Six identical supports carry the robot's deck above its base plate, and with it the mast, screen and head. We build 30 robots a year, so 180 pieces.

Heights are from the floor. The base plate's top is at 92 mm and the deck's underside at 202. Both plates have a 6.6 mm hole at each support, and M6 × 16 screws come in from outside; the base plate is 6 mm thick, the deck 5. The laser scanner hangs from the deck, so it must lie parallel to the base.

A visitor's 100 N push high on the robot comes down to less than 300 N of pull or thrust on one support, with about 20 N sideways. The tightest place is beside a wheel bay, where there is room for 30 mm diameter.

Strength hardly matters here: 300 N on a drilled 16 mm bar is under 2 MPa, and 20 N sideways adds about 3. What counts is length and square ends, since six pieces set the deck's plane.

So it is bright 6061 bar, 16 mm in diameter, faced to 110 mm and tapped M6 at both ends on the lathe. The diameter leaves 5 mm of wall round each thread and a broad ring for the plates to sit on. Threads are 15 deep; the screws reach in 10 mm below and 11 above, so neither bottoms.

A 0.5 mm chamfer keeps burrs off the outer rims of the seating faces. The thread mouths are drawn sharp, and tapping raises a burr there too: countersink both to 6.5 mm, just inside the plates' holes. Both ends are alike, so it cannot be fitted upside down.

The part in FreeCAD (millimetres):

```python
"""Pillar. Its lower end is at z = 0, which is the base plate's top, 92 mm above the floor."""

import FreeCAD as App
import Part
from FreeCAD import Vector

SKIRT_TOP = 207
PLATE = 5
BASE_Z = 86
BASE_T = 6
BASE_TOP = BASE_Z + BASE_T
DECK_Z = SKIRT_TOP - PLATE
PILLAR_D = 16
PILLAR_THREAD = 15
DOWN = App.Placement(Vector(0, 0, 0), App.Rotation(Vector(1, 0, 0), 180))


def bore(shape, places, diameter, depth):
    """Blind holes under places."""
    hole = Part.makeCylinder(diameter / 2, depth, Vector(0, 0, -depth))
    return shape.cut([hole.transformed(place.toMatrix()) for place in places])


PILLAR_L = DECK_Z - BASE_TOP

pillar = Part.makeCylinder(PILLAR_D / 2, PILLAR_L)
pillar = pillar.makeChamfer(0.5, [e for e in pillar.Edges if isinstance(e.Curve, Part.Circle)])
pillar = bore(pillar, [DOWN, App.Placement(Vector(0, 0, PILLAR_L), App.Rotation())], 6, PILLAR_THREAD)

result = pillar
Part.show(result)
```
